- Job: join the toggle levers of two side-by-side switch poles, so that one finger moves both.
- Datum: the levers' common pivot axis, midway between the poles. z runs out along the levers.
- Levers: centred at x = ±8.9 mm, each 9.8 mm wide and 3.3 mm thick, ending at z = 13.4 mm. Both flanks have a notch 0.35 mm deep from z = 7.7 to 8.65 mm.
- Case: round cheeks of 7 mm radius about the axis, and a flat top 2.4 mm above it. The levers swing from 48° above that top on one side to 44° on the other.
- Neighbouring devices leave 35 mm of width.
- Load: 40 N finger push in either direction, possibly taken by one lever alone.
- It goes on last, from outside, and must stay on without separate fasteners.
- Indoors, -25 to +60 °C, flame-retardant.
- 500,000 a year.

The bar has to grip two finished levers from outside, so it is a snap-on channel moulded in flame-retardant PA6.

The slot is 3.4 mm wide for 3.3 mm levers and runs out through both ends. Its walls, about 1.2 mm thick at the rim and 1.7 mm in the finger pad, can then spring apart over their whole length. A deeper middle, 28 mm long, takes the levers' ends with 0.2 mm to spare at each side.

Four barbs catch in the levers' notches. Each sits under one of two 4 mm windows in the roof. The mould reaches through the windows to form the barbs' holding faces, so no slides are needed.

The bar starts at z = 7.7 mm and clears the cheeks by 0.7 mm. The finger pad is 27.4 x 6.8 mm with rounded edges, and leaves 1.9 mm of roof over the levers. Overall length is 31.4 mm.

The part in CadQuery (millimetres):

```python
"""Tie bar. Its z runs along the levers, from the handles' axis."""

import math
import cadquery as cq

DRAFT = 0.5
PLAY = 0.1
PITCH = 17.8
DRUM_W = 9.8
LEVER_T = 3.3
LEVER_L = 13.4
SNAP_AT, SNAP = 8.6, 0.35
TIE_L, TIE_T, TIE_FROM, TIE_ROOF, TIE_TO = 31.4, 5.9, 7.7, 12.7, 14.6
PAD_L, PAD_T, PAD_FROM, PAD_TO = 27.4, 6.8, 8.9, 15.3
TIE_WINDOW, TIE_WINDOW_X = 4, 6.2


def level(z):
    return cq.Workplane("XY", origin=(0, 0, z))


def widened(size, depth):
    """Size of a drafted opening at its mouth, the given depth away from where it is true."""
    return size + 2 * depth * math.tan(math.radians(DRAFT))


def tie_channel():
    """Its walls spring apart over their whole length; the deeper middle locates the levers' ends."""
    depth = LEVER_L - TIE_FROM
    channel = cq.Workplane("XY")
    for length, roof in (TIE_L + 1, TIE_ROOF), (PITCH + DRUM_W + 4 * PLAY, LEVER_L):
        channel = channel.union(
            level(TIE_FROM)
            .rect(widened(length, depth), widened(LEVER_T + PLAY, depth))
            .extrude(roof - TIE_FROM, taper=DRAFT)
        )
    return channel


slot = LEVER_T + PLAY
tie = (
    level(TIE_FROM)
    .rect(TIE_L, TIE_T)
    .extrude(TIE_TO - TIE_FROM, taper=DRAFT)
    .edges("|Y")
    .fillet(PAD_FROM - TIE_FROM)
    .faces("<Y or >Y")
    .edges()
    .fillet(0.4)
)
pad = (
    level(PAD_FROM)
    .placeSketch(cq.Sketch().rect(PAD_L, PAD_T).vertices().chamfer(0.8))
    .extrude(PAD_TO - PAD_FROM, taper=DRAFT)
    .faces(">Z")
    .edges()
    .fillet(0.9)
)
windows = (
    level(PAD_TO)
    .rarray(2 * TIE_WINDOW_X, 1, 2, 1)
    .rect(widened(TIE_WINDOW, PAD_TO - LEVER_L), widened(slot, PAD_TO - LEVER_L))
    .extrude(LEVER_L - PAD_TO, taper=DRAFT)
)
tie = tie.union(pad).cut(tie_channel()).cut(windows)

# barbs under the windows
for x in (-TIE_WINDOW_X, TIE_WINDOW_X):
    for side in (-1, 1):
        barb = (
            cq.Workplane("YZ", origin=(x, 0, 0))
            .polyline([
                (side * (slot / 2 + PLAY), TIE_FROM),
                (side * (slot / 2 + PLAY), SNAP_AT),
                (side * (LEVER_T / 2 - SNAP), SNAP_AT),
            ])
            .close()
            .extrude(TIE_WINDOW / 2 - 0.4, both=True)
        )
        tie = tie.union(barb)

result = tie
```
